Two taper roller bearings sit on one gearbox shaft, and their inner rings must be held a fixed distance apart while a nut clamps the stack. This part sets that distance.

From the first ring's small end face, the second ring's face is 42 mm away. Both faces are 30 mm in bore and about 37.5 mm outside; beyond that the cages turn. The bearing seats on the shaft measure 30.016 mm, and the part must pass over one of them by hand. Round it, the shims leave a 50 mm opening.

Allow for 20 kN of nut clamp. It turns with the shaft in oil. Supply 1,500 a year.

Bearing play depends on this length, so the part must be stiff and its end faces parallel. A plain sleeve does it, turned from C45 hollow bar with both faces finished parallel.

The bore is 30.2 mm, which slides over the 30.016 mm seat with 0.18 mm to spare. The outside is 37 mm, just inside the rings' 37.5 mm faces, so it uses nearly all the support there is and stays off the cages.

The edges have 0.5 mm chamfers. They leave about 250 mm² of end face, so 20 kN gives 80 MPa. C45 takes that without hardening.

CAD program (build123d, mm):

```python
"""Pinion spacer."""

from collections import namedtuple
from build123d import *

Ring = namedtuple("Ring", "bore outside width")
Taper = namedtuple("Taper", "bore outside width cone cup")
PINION_BEARING = Taper(30, 62, 21.25, 20, 17)
EDGE = 1
HEAD_Z = 68
REAR_CONE_Z = 150
PINION_SPACER = Ring(PINION_BEARING.bore + 0.2, 37, REAR_CONE_Z - HEAD_Z - 2 * PINION_BEARING.cone)  # the nut clamps the bearings' inner rings solid through it


def ring(bore, outside, width, edge=0):
    with BuildPart() as part:
        with BuildSketch():
            Circle(outside / 2)
            Circle(bore / 2, mode=Mode.SUBTRACT)
        extrude(amount=width)
        if edge:
            chamfer(part.edges().filter_by(GeomType.CIRCLE), edge)
    return part.part


result = ring(*PINION_SPACER, EDGE / 2)
```
